- Carries an air piston's thrust to a clamp arm: 1,963 N push, 1,650 N pull.
- Datum: the end that sits in the piston, in a 20 mm seat 4.8 deep. An M8 screw enters it by 10.9.
- It slides in a 20.04 bush and a rubber lip seal. When retracted, the seal's outer edge is at 55.5.
- The arm's 8 mm pin crosses the axis at 74.
- The arm has a fork 11 wide. Its root is 13 from the pin, and its tail corners sweep a 14.5 radius. It turns through 90°, from nearly in line with the rod to just past square.
- The rod must not turn about its own axis in the fork.
- Chips and coolant mist; 3,000 a year.

Ground and hard chromed C45 bar comes ready for the bush and seal, so I buy that and machine only the ends.

The arm end becomes a flat tongue 10.9 wide, which fills the 11 mm fork and stops the rod turning. Its shoulder has a narrow window: beyond the seal at 55.5, but short of the arm's tail, which reaches back to 59.5. I put it at 58.

The tip runs 9 past the pin. At the full 20 mm its corners would sweep 13.5 and hit the fork root at 13. Necked to 17 and bevelled by 1.5, they sweep 11.4. The section beside the pin hole is about 84 mm², so the pull gives 20 MPa.

The other end has M8 thread 14 deep, and a slim taper, 0.5 by 1.5, that lets the lip seal slide on from this side unharmed.

CAD program (CadQuery, mm):

```python
"""Piston rod."""

from math import radians, tan
import cadquery as cq

ROD_D = 20
LINK_PLAY = 0.05  # at each face of the tongue, and of the two links that carry the arm; the arm's tip wags about 1 each way
EDGE_BREAK = 0.3
SCREW_D = 8
SCREW_CORE = 6.8
FORK_W = 11
PIN_HOLE = 8
ROD_L = 83
ROD_BAR_D = ROD_D - 0.03  # f7, as sold
TONGUE_D = 17
TONGUE_W = FORK_W - 2 * LINK_PLAY
TONGUE_L = 25
TONGUE_TIP = 9  # beyond the arm's pin
TONGUE_BEVEL = 1.5
SHOULDER_BEVEL = 1
ROD_PIN_Z = ROD_L - TONGUE_TIP
ROD_LEAD = (0.5, 1.5)  # entry for the rod seal, across and along
ROD_THREAD = 14
ROD_DRILL = 18
DRILL_POINT = 140


def turned(points):
    """Solid turned about the z axis from (radius, z) points."""
    return cq.Workplane("XZ").polyline(points).close().revolve(360, (0, 0), (0, 1))


shoulder_z = ROD_L - TONGUE_L
bar = turned([
    (0, 0),
    (ROD_BAR_D / 2 - ROD_LEAD[0], 0),
    (ROD_BAR_D / 2, ROD_LEAD[1]),
    (ROD_BAR_D / 2, shoulder_z - SHOULDER_BEVEL),
    (ROD_BAR_D / 2 - SHOULDER_BEVEL, shoulder_z),
    (0, shoulder_z),
])

pin_hole = (
    cq.Workplane("XZ", origin=(0, 0, ROD_PIN_Z))
    .circle(PIN_HOLE / 2)
    .extrude(ROD_D, both=True)
)
tongue = (
    cq.Workplane("XY", origin=(0, 0, shoulder_z))
    .circle(TONGUE_D / 2)
    .extrude(TONGUE_L)
    .faces(">Z")
    .chamfer(TONGUE_BEVEL)
    .intersect(cq.Workplane("XY").box(ROD_D, TONGUE_W, 3 * ROD_L))
    .cut(pin_hole)
    .faces("<Y or >Y")
    .edges("%CIRCLE")
    .chamfer(EDGE_BREAK)
)

screw_hole = turned([
    (0, 0),
    (SCREW_D / 2 + EDGE_BREAK, 0),
    (SCREW_D / 2, EDGE_BREAK),
    (SCREW_D / 2, ROD_THREAD),
    (SCREW_CORE / 2, ROD_THREAD),
    (SCREW_CORE / 2, ROD_DRILL),
    (0, ROD_DRILL + SCREW_CORE / 2 / tan(radians(DRILL_POINT / 2))),
])

result = bar.union(tongue).cut(screw_hole)
```
